- Closes a small drone's fuselage from below, carries its battery and keeps four folding arms on their stops, open or folded.
- Datum: x left, y aft, z up from the tips of the front legs; mm.
- Upper shell: seam at z 29.5 ahead of y -5.5, z 12.6 behind; nose screws at (±18.2, -42.2).
- Arm posts, 4.0 diameter: (±17, -20.5) with tips at z 29.5; (±21.2, 33.6) with tips at z 11.9. Arm sleeves end 0.9 above the tips.
- Arm rims: radius 5.0, 1.8 thick, notched, tops at z 37.4 and 19.8. Rotor torque on an arm: 4.7 mN m.
- Battery: 27.6 wide, with rebates 1.5 wide and 1.4 high along its lower edges, underside z 12.65, front end y -9.46; slides out aft; its barb is 8 wide and 0.8 deep, at y 46.8 to 49.6.
- Power plug, soldered under the flight board: body 9.0 wide, y -13.5 to -10.7, z 19.7 to 25.3; this shell takes the battery's push and pull off it.
- Belly cover: screws at (±13, -27.8) and (±12.5, 6.5), seats at z 8.6.
- Camera: tilts about y -40.1, z 13.0; when level, its top is 7.6 above that axis and stops on this shell.
- Nose: 4.8 infrared lamp at z 26.3, lamp board at y -47.
- 0 to 40 °C; 200,000 a year.

This piece has to be floor, screw seat and spring at once, so I mould it in ABS. One slide forms the lamp's seat in the nose. The battery floor is 1.2 mm thick, and rails leave the pack about 0.2 mm a side.

Each arm post ends in a collar. The post's tip stands on the collar's floor, 0.9 mm below the sleeve's seat, so the screw from below clamps the post and leaves the arm free to turn.

Separate springs would add four parts. I mould four leaves instead. At their top edges the front ones are 1.35 mm thick and the rear ones 1.65 mm. A turning arm bends its leaf by 0.65 mm, to about 1 % strain. In a notch 0.2 mm of bend remains, which presses the arm on its stop. I aim at 50 mN m of hold, ten times the rotor's torque, still to be tested.

A window in the floor catches the battery's barb.

The model, in CadQuery:

```python
"""Lower shell."""

import math
import cadquery as cq

WALL, SKIN = 1.0, 1.1  # small mouldings; the two shells
DRAFT, RIB_DRAFT, SHUT_DRAFT = 1.0, 0.6, 3.0
PILOT_D = 1.1
CLEAR_D = 1.7
HEAD_ROOM_D = 3.1
BOSS_D = 3.4
WELL_D = HEAD_ROOM_D + 2 * WALL
PCB = 0.8
RIM_Z, FLOOR_Z, PLATE_Z, CHIN_Z = 29.5, 12.6, 11.4, 25.3  # seam at the nose, seam at the tail, undersides of the lower shell
SKIRT_Y = -5.5  # the seam steps down here
STEP_Y = -9.5  # end wall of the battery tunnel
HULL_DRAFT = 2.0
NOSE_PLAN = [(0, -60.6, 28), (12.5, -57.6, 18), (21.8, -48.4, 17), (24.7, -36, 30), (23.8, -22, 40), (21.4, -11.6, 1.6), (18.3, -10.2, 0.4)]
TAIL_PLAN = [(18.2, 27, 60), (17, 52, 2.4), (0, 53.4, 80)]
BLOCK_PLAN = [(15, 8.5, 0), (20, 12.6, 1.6), (19.4, 17.6, 0.5), (20.8, 19.2, 1.6), (19.9, 25.8, 0.6), (27.4, 30.2, 4), (27, 37.4, 5), (19.2, 45.8, 4), (15, 47.2, 0)]
NOSE_EYE_D = 4.8
NOSE_EYE_Z = 26.3
CHIN_PLAN = [(0, -51.8, 28), (10.5, -50.8, 14), (19.8, -46, 8), (21.8, -36, 24), (21.2, -22, 40), (20, -12.2, 1.6), (18, -10.6, 0.4)]  # the chin's underside
CHIN_TAB = [(-32, 26), (-28.7, 19.2), (-26.5, 19.2), (-24.8, 16.6), (-23, 16.6), (-22.4, 26)]  # y, z
REAR_STOP = [(15.15, 47.2), (15.15, 45), (16.7, 44.8), (19.6, 42.2), (21.4, 43.5), (19, 47.2)]  # buttress behind a rear arm's stop; its foot stands in a corner of the lower shell's rail
NOSE_SCREW = (18.2, -42.2)
HATCH_X, HATCH_Y = 8.6, (-29.5, -15.4)  # in the chin's floor: a finger presses the lamp and belly plugs home through it
NECK_TOP = -1.6
NECK_BOTTOM = -8.6
ARMS = {
    "front": dict(rotor=(77, -63), z=39.0, heading=-31, pivot=(17, -20.5), fold=116, beam=51, skew=2, deep=44, cover=34, knee=58, bend=8, brace=7),
    "rear": dict(rotor=(83, 63), z=21.4, heading=18, pivot=(21.2, 33.6), fold=-108, beam=49, skew=-2, deep=41.5, cover=41.5, knee=60.6, bend=4, brace=6.6),
}
POST_D = 4.0
SLEEVE_D = 6.4
SPIGOT_H = 0.9
CAM_R, CAM_H = 5.0, 1.8  # rim of the root, greased, with a notch for open and one for folded
DETENT = {"front": (1.35, -5.0, 5.0), "rear": (1.65, -10.5, 1.0)}
DETENT_FLANKS = {"front": (50, 45), "rear": (58, 40)}  # of a nose: the one that holds the arm open, and the one that holds it folded
DETENT_LIFT = 0.65
DETENT_LAND = 0.5
BELLY_X = 16.9
BELLY_Y = (-32.4, 11.7)
BELLY_SCREWS, BELLY_SEAT_Z = [(13, -27.8), (12.5, 6.5)], 8.6
TILT_Y = -40.1
TILT_Z = 13.0
CAMERA_R = 7.6
PACK_X = 13.8
KEY_W, KEY_H = 1.5, 1.4  # rebates along the pack's lower edges; upside down, it stops on the rails' feet at the mouth
LATCH_X = 5.6
BARB_X = 4.0
BARB_Y = (46.8, 49.6)
PAD_Y = 52.4
CHARGER_Z = 19.4
SOCKET = (9.0, 5.0, 3.7)  # two-blade battery connector, 4 mm pitch
SOCKET_Z = CHARGER_Z + PCB
PLUG_L = 4.0
LAMP_BOARD_Y = -47.0


def slope(degrees):
    return math.tan(math.radians(degrees))


def flipped(corners):
    """The same outline on the other side of x = 0."""
    return [(-c[0], *c[1:]) for c in reversed(corners)]


def both(half):
    """A whole outline from its half on +x."""
    return half + [c for c in flipped(half) if c[0]]


def outline(corners, inset=0.0, z=0.0):
    """A closed outline through corners (x, y, radius), moved inward by inset."""
    points = [cq.Vector(c[0], c[1], z) for c in corners]
    if sum(a.cross(b).z for a, b in zip(points, points[1:] + points[:1])) < 0:
        return outline(corners[::-1], inset, z)
    runs = []
    for k, corner in enumerate(corners):
        u, v = (points[k] - points[k - 1]).normalized(), (points[(k + 1) % len(points)] - points[k]).normalized()
        turn = math.atan2(u.cross(v).z, u.dot(v))
        inward = cq.Vector(0, 0, 1).cross(u + v).normalized()
        at = points[k] + inward * (inset / math.cos(turn / 2))
        if len(corner) < 3 or not corner[2]:
            runs.append([at])
            continue
        radius = max(corner[2] - math.copysign(1, turn) * inset, 0.2)
        reach, bulge = radius * abs(math.tan(turn / 2)), math.copysign(radius / math.cos(turn / 2) - radius, turn)
        runs.append([at - u * reach, at + inward * bulge, at + v * reach])
    edges = []
    for run, following in zip(runs, runs[1:] + runs[:1]):
        if len(run) > 1:
            edges.append(cq.Edge.makeThreePointArc(*run))
        edges.append(cq.Edge.makeLine(run[-1], following[0]))
    return cq.Wire.assembleEdges(edges)


def loft(*wires):
    return cq.Workplane(obj=cq.Solid.makeLoft(list(wires), True))


def prism(corners, z0, z1, inset=0.0, draft=DRAFT):
    """The outline at z0, drawn to z1 and narrowing by the draft on its way."""
    if not draft:
        return cq.Workplane(obj=cq.Solid.extrudeLinear(outline(corners, inset, z0), [], cq.Vector(0, 0, z1 - z0)))
    return loft(outline(corners, inset, z0), outline(corners, inset + abs(z1 - z0) * slope(draft), z1))


def oblong(x0, x1, y0, y1, radius=0):
    return [(x0, y0, radius), (x1, y0, radius), (x1, y1, radius), (x0, y1, radius)]


def rib(x0, x1, y0, y1, z0, z1, draft=RIB_DRAFT):
    """A rib with its root at z0 and its tip at z1."""
    return prism(oblong(x0, x1, y0, y1), z0, z1, draft=draft)


def slab(x0, x1, y0, y1, z0, z1):
    return rib(x0, x1, y0, y1, z0, z1, 0)


def turned(profile, x=0.0, y=0.0):
    """A profile of (radius, z) revolved about the upright through x, y."""
    return cq.Workplane("XZ").polyline(profile).close().revolve(360, (0, 0, 0), (0, 1, 0)).translate((x, y, 0))


def post(x, y, d, z0, z1, draft=RIB_DRAFT):
    """A boss that is d across at z1, its tip, and thicker at z0."""
    return turned([(0, z0), (d / 2 + abs(z1 - z0) * slope(draft), z0), (d / 2, z1), (0, z1)], x, y)


def pin(x, y, d, z0, z1):
    return post(x, y, d, z0, z1, 0)


def across(corners, plane, start, end):
    """An outline drawn on a plane and pushed from start to end along its normal."""
    return cq.Workplane(plane).workplane(offset=start).polyline(corners).close().extrude(end - start)


def pair(shape):
    """A feature and its mirror image on the other flank."""
    return shape.mirror("YZ", union=True)


def under_nose():
    """What the upper shell leaves to the lower one, ahead of the seam's step."""
    return across([(-90, 0), (SKIRT_Y + RIM_Z * slope(SHUT_DRAFT), 0), (SKIRT_Y, RIM_Z), (-90, RIM_Z)], "YZ", -50, 50)


def tunnel_end(z):
    """Where the end wall of the battery tunnel stands at a height."""
    return STEP_Y + (CHIN_Z - z) * slope(RIB_DRAFT)


def over_floor():
    """All that lies above the tunnel's floor and behind its end wall."""
    return across([(tunnel_end(FLOOR_Z), FLOOR_Z), (90, FLOOR_Z), (90, 60), (tunnel_end(60), 60)], "YZ", -50, 50)


def chin_room(depth):
    """The chin's outer body, or the room at a depth of 0 to 1 walls inside it."""
    rim, floor = NOSE_PLAN, CHIN_PLAN
    if depth:
        rim, floor = rim[:5] + [(21.4, -11.2 + 1.6 * (1 - depth), 0)], floor[:5] + [(19.6, -12.1 + 1.6 * (1 - depth), 0)]
    else:
        rim, floor = rim + [(18.3, STEP_Y + 2, 0)], floor + [(18, STEP_Y + 2, 0)]
    levels = [(floor, 0.3 * depth, CHIN_Z + SKIN * depth), (rim, 1.3 * depth, RIM_Z - 1 + depth), (rim, 1.3 * depth, RIM_Z + depth)]
    return loft(*[outline(both(plan), inset, z) for plan, inset, z in levels])


def eye_pod(depth):
    """The pod under the light bar that holds the forward infrared eye."""
    low, high = NOSE_EYE_Z - 3.6 + depth, RIM_Z - 0.8 + 2 * depth
    return loft(outline(oblong(-3.2, 3.2, -58.6, -50.4, 1.8), depth, low), outline(oblong(-8, 8, -59.2, -48.4, 3), depth, high))


def nose_eye_hole():
    return post(0, NOSE_EYE_Z, NOSE_EYE_D + 0.2, 75, 57.3, 0.5).rotate((0, 0, 0), (1, 0, 0), 90)


def end_wall(y0, y1, z):
    return rib(-18, 18, y0, y1, RIM_Z, z)


def step_relief():
    """Beside the tunnel's end wall the step leans, for the mould's shut-off."""
    top, foot = (tunnel_end(RIM_Z), RIM_Z), PLATE_Z - 1
    lean = [top, (STEP_Y - 0.6, RIM_Z), (STEP_Y - 1, foot), (STEP_Y + (RIM_Z - foot) * slope(SHUT_DRAFT), foot)]
    return across(lean, "YZ", -50, 50).cut(end_wall(-20, 0, foot - 1))


def leaf_box(arm):
    """A left detent leaf: its extents in x, y and z."""
    (x, y), (thick, y0, y1) = ARMS[arm]["pivot"], DETENT[arm]
    return (x - CAM_R - thick, x - CAM_R), (y + y0, y + y1), (CHIN_Z + SKIN if arm == "front" else PLATE_Z, ARMS[arm]["z"] + NECK_TOP)


def nose_plan(arm, inner, outer):
    """The flanks of a left leaf's nose between two distances from the pivot, which is the origin."""
    way, tip = math.copysign(1, ARMS[arm]["fold"]), CAM_R - DETENT_LIFT
    flanks = [[(-r, s * (DETENT_LAND / 2 + (r - tip) / slope(flank))) for r in (inner, outer)] for s, flank in zip((way, -way), DETENT_FLANKS[arm])]
    return flanks[0] + flanks[1][::-1]


def detent_leaf(arm):
    """The front leaf bends across its nose, which is therefore only as tall as the rim."""
    (x, y), ((x0, x1), (y0, y1), (z0, z1)) = ARMS[arm]["pivot"], leaf_box(arm)
    nose = [(x + u, y + v) for u, v in nose_plan(arm, CAM_R - DETENT_LIFT, CAM_R + 0.2)]
    if arm == "front":
        leaf = prism(oblong(x0, x1, y0, y1), z1, z0 - 0.2, draft=-0.5).union(prism(nose, z1, z1 - CAM_H, draft=-0.5))
    else:
        blade = [(x0, y0 - 0.8), (x1, y0 - 0.8), (x1, y1), (x0 + 0.7, y1), (x0, y1 - 1.5)]
        leaf = prism(blade, z1, z0, draft=-0.5).union(prism(nose, z1, z0, draft=-0.5))
    return leaf.cut(across([(x1 + 0.15, z1), (x1 + 0.85, z1 - 0.6), (x1 + 0.85, z1)], "XZ", -y - 2, 2 - y))


def nose_window():
    """The way through the chin's floor for the steel under a front leaf's nose."""
    y, ((_, x), _, (_, top)) = ARMS["front"]["pivot"][1], leaf_box("front")
    return loft(outline(oblong(x - 0.14, x + 1.55, y - 1.8, y + 1.8), z=CHIN_Z - 1), outline(oblong(x - 0.03, x + 0.95, y - 1.2, y + 1.2), z=top - CAM_H))


def leaf_slot():
    (x0, x1), (y0, y1), _ = leaf_box("rear")
    return slab(x0 - 1.1, x1 + 1.7, y0, y1 + 1.1, PLATE_Z, FLOOR_Z)


def shell_wells():
    """The left screws that join the shells, front pivot, rear pivot and nose: x, y, the height of the well's mouth and of the boss's tip."""
    tips = [a["z"] + NECK_BOTTOM - SPIGOT_H for a in ARMS.values()]
    return [(*ARMS["front"]["pivot"], CHIN_Z, tips[0]), (*ARMS["rear"]["pivot"], tips[1] - WALL - 1.2, tips[1]), (*NOSE_SCREW, CHIN_Z, RIM_Z + 0.9)]


def plug_slot():
    """The pocket of the power plug, with its lead-in, the way for the front motors' leads, and the hatch."""
    pocket = oblong(-SOCKET[0] / 2 - 0.25, SOCKET[0] / 2 + 0.25, STEP_Y - PLUG_L - 0.15, STEP_Y - 1.05)
    return (
        rib(-14.5, 14.5, STEP_Y - 4, STEP_Y + 1, RIM_Z + 1, CHIN_Z + SKIN, SHUT_DRAFT)
        .union(rib(-SOCKET[0] / 2 + 0.9, SOCKET[0] / 2 - 0.9, STEP_Y - 3, STEP_Y + 1, RIM_Z + 1, SOCKET_Z - 1, 0.5))
        .union(prism(pocket, CHIN_Z + SKIN + 0.2, SOCKET_Z - 1, draft=0.5))
        .union(prism(pocket, CHIN_Z + SKIN + 0.1, CHIN_Z + 0.3, -0.4, 35))
        .union(prism(oblong(-HATCH_X, HATCH_X, *HATCH_Y, 2), CHIN_Z, CHIN_Z + 2, draft=0))
    )


def make_lower_shell():
    # floor of the battery tunnel, with the ledges under the rear arms
    shell = (
        prism(both(NOSE_PLAN + TAIL_PLAN), PLATE_Z, FLOOR_Z, (FLOOR_Z - RIM_Z) * slope(HULL_DRAFT), 0)
        .union(prism(both(BLOCK_PLAN), PLATE_Z, FLOOR_Z, draft=0))
        .cut(slab(-40, 40, -70, tunnel_end(FLOOR_Z), 0, RIM_Z))
    )
    # end wall of the tunnel, and the chin above it
    shell = shell.union(end_wall(STEP_Y - SKIN, 0, PLATE_Z)).union(chin_room(0)).union(eye_pod(0)).cut(over_floor())
    cheek = rib(17.2, 18.7, STEP_Y - 1, 0, FLOOR_Z, RIM_Z).intersect(over_floor()).intersect(under_nose().translate((0, -0.1, 0)))
    tab = across(CHIN_TAB, "YZ", 15, 20).intersect(rib(BELLY_X + 0.1, BELLY_X + 1.3, -40, -15, CHIN_Z + 0.7, 15))
    shell = shell.union(pair(cheek)).union(pair(tab))
    # the housing whose front wall takes the pack's push off the power plug
    shell = shell.union(rib(-SOCKET[0] / 2 - 1.4, SOCKET[0] / 2 + 1.4, STEP_Y - PLUG_L - 1.4, STEP_Y - 0.5, CHIN_Z + 0.5, SOCKET_Z - 2))
    shell = shell.cut(chin_room(1)).cut(eye_pod(1))
    shell = shell.cut(nose_eye_hole()).cut(plug_slot()).cut(step_relief())
    # rails for the pack with a ramp and a keying foot at the mouth, lips inside the skirt and behind the rear buttresses
    (x0, x1), (root, free), (_, top) = leaf_box("rear")
    rail, key = PACK_X + 0.1, PACK_X - KEY_W + 0.25
    ramp = [(rail, free + 1.4), (rail + 1.1, free + 1.4), (rail + 1.1, 49.5), (rail + 0.6, 49.5), (rail, 47.5)]
    foot = [(key, 45), (rail + 0.3, 45), (rail + 0.3, 52), (key + 0.3, 52), (key, 51)]
    shell = (
        shell.union(pair(rib(rail, rail + 1.1, -7, root - 3, FLOOR_Z, FLOOR_Z + 5)))
        .union(pair(prism(ramp, FLOOR_Z, FLOOR_Z + 5, draft=RIB_DRAFT)))
        .union(pair(prism(foot, FLOOR_Z, FLOOR_Z + KEY_H - 0.2, draft=RIB_DRAFT)))
        .union(pair(rib(16.5, 17.5, -3, 7, FLOOR_Z, FLOOR_Z + 1.4)))
        .union(pair(rib(PACK_X + 0.6, 16.5, REAR_STOP[0][1] + 0.15, 48.8, FLOOR_Z, FLOOR_Z + 3)))
    )
    # seats of the pivots and of the nose screws
    front, rear, nose = shell_wells()
    shell = shell.union(pair(post(*nose[:2], WELL_D + 0.2, CHIN_Z + 0.9, nose[3])))
    shell = shell.union(pair(post(*rear[:2], WELL_D + 0.4, PLATE_Z, rear[2])))
    for (x, y, _, tip), base in ((front, CHIN_Z + 0.9), (rear, FLOOR_Z)):
        shell = shell.union(pair(post(x, y, SLEEVE_D + 0.1, base, tip + SPIGOT_H)))
        shell = shell.cut(pair(post(x, y, POST_D + 0.2, tip + SPIGOT_H, tip)))
    for x, y, mouth, tip in (front, rear, nose):
        shell = shell.cut(pair(post(x, y, HEAD_ROOM_D, mouth - 1, tip - WALL))).cut(pair(pin(x, y, CLEAR_D, mouth, tip)))
    # detent leaves. Each rear one hangs in a slot of the floor, from a block that is ramped for the pack; ribs stiffen the floor under each front one
    shell = shell.cut(pair(leaf_slot()))
    block = [(rail - 0.02, root - 3.8), (x1 + 0.4, root - 3.8), (x1 + 0.4, root), (x0 - 0.2, root), (rail - 0.02, root - 1.8)]
    shell = (
        shell.union(pair(detent_leaf("front")))
        .union(pair(detent_leaf("rear")))
        .union(pair(prism(block, FLOOR_Z, top, draft=RIB_DRAFT)))
    )
    for s in (1, -1):
        shell = shell.union(pair(rib(HATCH_X + 1.2, BELLY_X - 1.5, front[1] + s * 2.0, front[1] + s * 3.1, CHIN_Z + 0.2, CHIN_Z - 2.2)))
    shell = shell.cut(pair(nose_window()))
    # bosses for the belly cover
    for (x, y), base in zip(BELLY_SCREWS, (CHIN_Z + 0.2, PLATE_Z + 0.2)):
        shell = shell.union(pair(post(x, y, BOSS_D, base, BELLY_SEAT_Z)))
        shell = shell.cut(pair(pin(x, y, PILOT_D, BELLY_SEAT_Z, BELLY_SEAT_Z + 4)))
    # slots for the lamp board, pegs behind the light bar
    for y0, y1 in ((LAMP_BOARD_Y - 1.25, LAMP_BOARD_Y - 0.15), (LAMP_BOARD_Y + PCB + 0.15, LAMP_BOARD_Y + PCB + 1.25)):
        shell = shell.union(pair(rib(9, 12, y0, y1, CHIN_Z + 0.9, RIM_Z - 0.2)))
    shell = shell.union(pair(rib(9.2, 10.8, -55, -53.8, RIM_Z - 2, RIM_Z + 1.6)))
    # ribs that stop the camera when it is level
    shell = shell.union(pair(rib(6, 7.1, TILT_Y - 6, TILT_Y - 4.6, CHIN_Z + 0.2, TILT_Z + CAMERA_R - 0.06)))
    # window for the pack's barb, notch for its thumb pad, and a window that saves weight over the belly
    return (
        shell.cut(slab(-BARB_X - 0.4, BARB_X + 0.4, BARB_Y[0] - 0.6, BARB_Y[1] + 0.3, PLATE_Z, FLOOR_Z))
        .cut(prism(oblong(-LATCH_X - 1.4, LATCH_X + 1.4, PAD_Y - 0.4, 60, 1), PLATE_Z, FLOOR_Z, draft=0))
        .cut(prism(oblong(-9, 9, -3, BELLY_Y[1] - 2, 3), PLATE_Z, FLOOR_Z, draft=0))
    )


result = make_lower_shell()
```
